- 12,000 a year, four to a folding spraying drone.
- It holds a folded rotor arm while the machine is carried or driven. The user presses the arm in and pulls it out by hand.
- Datum: middle of the clip on the frame's outer face; x outward, y down, z along the frame.
- Frame: a face 40 mm high (y = ±20), flat to y = ±18 between rounded edges, with M4 threads behind it at (y -8, z 14) and (y 8, z -14). These screws also hold the frame together, so they must stay tight.
- Arm: a 35 mm round tube whose axis passes x = 93, y = 0, at 6.9° or 8.5° to z depending on the corner.
- Load: the arm's 30 N in any attitude. Release by hand at under 100 N.
- Sun, dust, pesticide mist.

A snap clip needs a plastic that springs back for years, so it is moulded in black, weather-stabilised acetal.

Two jaws, 3 to 4.8 mm thick, surround the tube. Their barbs narrow the mouth to 31 mm, so each jaw gives 2 mm as the 35 mm tube passes. I estimate release at 50 to 85 N, above the arm's 30 N; a pull test must confirm it. Lips flared at 30° guide the tube in.

The tube lies at up to 8.5° to the clip. The seat is therefore waisted, opening at 9° to both sides of its middle, and one clip serves all corners.

Plastic creeps under a screw head. The foot's two holes are wide enough for steel sleeves of 5.5 mm, so the frame screws come tight on metal. The web between foot and jaws has two windows, which save material. The mould parts across the middle of the 20 mm width, with a side core for the foot and its holes.

The model, in CadQuery:

```python
"""Arm clip. Its foot lies on x = 0, y points down and z runs along the rail. The seat is waisted, to take the arm at a slant."""

import math
import cadquery as cq

DRAFT = 1  # degrees, on cast and moulded walls
PLUG_SCREWS = ((34, 8), (62, -8))  # along the rail from the corner's middle, height
CLIP_AT = 48  # the arm clip shares the screws at the far end of its rail or beam
TUBE_D = 35
CLIP_REACH, CLIP_W, CLIP_WALL, CLIP_BARB, CLIP_BASE, CLIP_SLANT = 93, 20, 4, 2, 4, 9  # the jaws let go at 50 to 85 N; the arm weighs 30 N here
CLIP_THROAT, CLIP_LIP, CLIP_FLARE = 10.5, 9, 30
LIMITER_D = 5.5


def tan(degrees):
    return math.tan(math.radians(degrees))


def both_sides(points):
    """A plan's half at +y, in order of rising x, and its mirror image."""
    return [*((x, -y) for x, y in points), *reversed(points)]


def polar(r, degrees):
    return r * math.cos(math.radians(degrees)), r * math.sin(math.radians(degrees))


def window(points):
    plan = both_sides(points)
    return cq.Sketch().polygon([*plan, plan[0]])


CLIP_SCREWS = [(-z, CLIP_AT - u) for u, z in PLUG_SCREWS]
CLIP_SEAT = TUBE_D / 2 + 0.25
CLIP_OUT = CLIP_SEAT + CLIP_WALL + CLIP_W / 4 * tan(CLIP_SLANT)

r, out, half = CLIP_SEAT, CLIP_OUT, CLIP_W / 2

# The half above the parting at z = 0: the ring and the arm that carries it
clip = (
    cq.Workplane("XY")
    .polyline(both_sides([(CLIP_BASE - 1, 17), (CLIP_REACH - 18, 8)]))
    .close()
    .extrude(half, taper=DRAFT)
    .union(cq.Workplane(obj=cq.Solid.makeCone(out, out - half * tan(DRAFT), half, cq.Vector(CLIP_REACH, 0, 0))))
)

# Windows in the arm
windows = (
    window([(4.5, 13.6), (34, 10)]).vertices().fillet(1).reset(),
    window([(37, 9.7), (CLIP_REACH - 18, 5.4)])
    .push([(CLIP_REACH, 0)])
    .circle(out, mode="s")
    .reset()
    .vertices()
    .fillet(1)
    .reset(),
)
for plan in windows:
    clip = clip.cut(cq.Workplane("XY").placeSketch(plan).extrude(half + 1, taper=-DRAFT))

# Flared lips
barb, (run, rise) = TUBE_D / 2 - CLIP_BARB, polar(CLIP_LIP, CLIP_FLARE)
lip_wall = CLIP_WALL + 0.5
lip = (
    cq.Workplane("XY")
    .transformed(rotate=(0, 0, CLIP_FLARE), offset=(CLIP_REACH + CLIP_THROAT, barb, 0))
    .center(CLIP_LIP / 2, lip_wall / 2 - 1)
    .placeSketch(cq.Sketch().rect(CLIP_LIP, lip_wall).vertices().fillet(2).reset())
    .extrude(half, taper=DRAFT)
)
clip = clip.union(lip).union(lip.mirror("XZ"))

# Mouth
mouth = both_sides([(0, barb), (CLIP_THROAT, barb), (CLIP_THROAT + 2 * run, barb + 2 * rise)])
clip = clip.cut(
    cq.Workplane("XY", origin=(CLIP_REACH, 0, 0)).polyline(mouth).close().extrude(half + 1, taper=-DRAFT)
)

# Foot, cut flat at x = 0
foot = (
    cq.Workplane("XY")
    .center((CLIP_BASE + 0.3 - 2) / 2, 0)
    .rect(CLIP_BASE + 0.3 + 2, 36)
    .extrude(22, taper=DRAFT)
    .cut(cq.Workplane("XY").box(4, 40, 60).translate((-2, 0, 0)))
)
clip = clip.union(foot)

# Waisted seat
seat = cq.Solid.makeCone(r, r + (half + 1) * tan(CLIP_SLANT), half + 1, cq.Vector(CLIP_REACH, 0, 0))
clip = clip.cut(cq.Workplane(obj=seat))

clip = clip.union(clip.mirror("XY"))

# Screw holes
for y, z in CLIP_SCREWS:
    hole = cq.Solid.makeCone(
        LIMITER_D / 2 + 0.15, LIMITER_D / 2 + 0.05, CLIP_BASE + 1, cq.Vector(0, y, z), cq.Vector(1, 0, 0)
    )
    clip = clip.cut(cq.Workplane(obj=hole))

result = clip
```
